Cables rise through the middle of a robot's base reducer. This fixed tube keeps them away from the spinning input shaft and from its grease. Depths run down from the top face of the gear case.

- The case has a 45 mm bore, 12 mm deep, and three M4 threads on a 56 mm circle.
- A 45 mm lip seal, 13.5 to 20.5 mm down, spins round the tube at up to 812 rpm.
- The shaft's bore is 50 mm and ends 104 mm down.
- Clear opening for the cables: at least 34 mm, with no sharp edge.
- No grease may creep up between tube and case.
- Yearly need: 1,500.

The seal lip rubs at π × 0.045 × 812 / 60 = 1.9 m/s, which would wear a groove in soft steel. C45 can be induction-hardened just at that track and then ground. The tube is turned from thick tube stock.

A 38 mm bore leaves a 3.5 mm wall, and still 1.95 mm under the O-ring groove. The groove lies 3.5 mm down, inside the case's bore, and squeezes a 2 mm cord to 1.55 mm. Outside, the tube clears the spinning shaft by 2.5 mm. It reaches 103 mm down, which covers all but the last millimetre of the shaft.

The lower end is tapered outside to open the seal lip at assembly. The seal's open side faces up, so the tube enters against the lip, and too small or steep a chamfer can fold it back unseen. A lip seal on a 45 mm shaft needs an end 3.5 mm smaller in diameter, at 15 to 30°; a 1 mm chamfer would make it only 2 mm smaller, at 45°. The taper therefore runs to 41.5 mm over the last 4 mm, which is 23°. Both ends of the bore are chamfered for the cables: 1.5 mm at the top, and 1 mm at the lower end, which leaves a 0.75 mm flat inside the taper. A flange 66 mm across and 4 mm thick takes the three screws.

The part in FreeCAD (millimetres):

```python
"""Cable tube."""

import math
import FreeCAD as App
import Part
from FreeCAD import Vector


def polar(radius, angle):
    return radius * math.cos(math.radians(angle)), radius * math.sin(math.radians(angle))


def ring(diameter, count, first=0):
    return [polar(diameter / 2, first + 360 * k / count) for k in range(count)]


CLEAR = {3: 3.4, 4: 4.5, 5: 5.5, 6: 6.6, 8: 9, 10: 11}  # ISO 273, medium

FIT = 0.04
GROOVE_WIDTH = 2.7
GROOVE_DEPTH = 1.55
TUBE = dict(d=45, bore=38, flange=66, t=4, length=103, groove=-3.5)
TUBE_LEAD_IN = dict(d=41.5, length=4, bore_chamfer=1)  # lower end: its taper opens the seal lip, which the tube enters against
TUBE_HOLES = ring(56, 3, 30)
FLANGE_CHAMFER = 1
BORE_CHAMFER = 1.5  # upper end


def turned(profile):
    """Revolves a (radius, z) profile about the Z axis."""
    points = [Vector(r, 0, z) for r, z in profile]
    face = Part.Face(Part.makePolygon(points + points[:1]))
    return face.revolve(Vector(0, 0, 0), Vector(0, 0, 1), 360)


def tube(outer, bore, z0, z1):
    return turned([(bore / 2, z0), (outer / 2, z0), (outer / 2, z1), (bore / 2, z1)])


outside = [
    (TUBE_LEAD_IN["d"] / 2, -TUBE["length"]),
    ((TUBE["d"] - FIT) / 2, TUBE_LEAD_IN["length"] - TUBE["length"]),
    ((TUBE["d"] - FIT) / 2, 0),
    (TUBE["flange"] / 2 - FLANGE_CHAMFER, 0),
    (TUBE["flange"] / 2, FLANGE_CHAMFER),
    (TUBE["flange"] / 2, TUBE["t"] - FLANGE_CHAMFER),
    (TUBE["flange"] / 2 - FLANGE_CHAMFER, TUBE["t"]),
]
inside = [
    (TUBE["bore"] / 2 + TUBE_LEAD_IN["bore_chamfer"], -TUBE["length"]),
    (TUBE["bore"] / 2, TUBE_LEAD_IN["bore_chamfer"] - TUBE["length"]),
    (TUBE["bore"] / 2, TUBE["t"] - BORE_CHAMFER),
    (TUBE["bore"] / 2 + BORE_CHAMFER, TUBE["t"]),
]
TUBE_GROOVE = (TUBE["d"] - 2 * GROOVE_DEPTH, TUBE["groove"] - GROOVE_WIDTH / 2, TUBE["groove"] + GROOVE_WIDTH / 2)

part = turned(outside + inside[::-1])
part = part.cut(tube(TUBE["d"] + 1, *TUBE_GROOVE))
for x, y in TUBE_HOLES:
    part = part.cut(Part.makeCylinder(CLEAR[4] / 2, TUBE["t"] + 2, Vector(x, y, -1)))

result = part
Part.show(result)
```
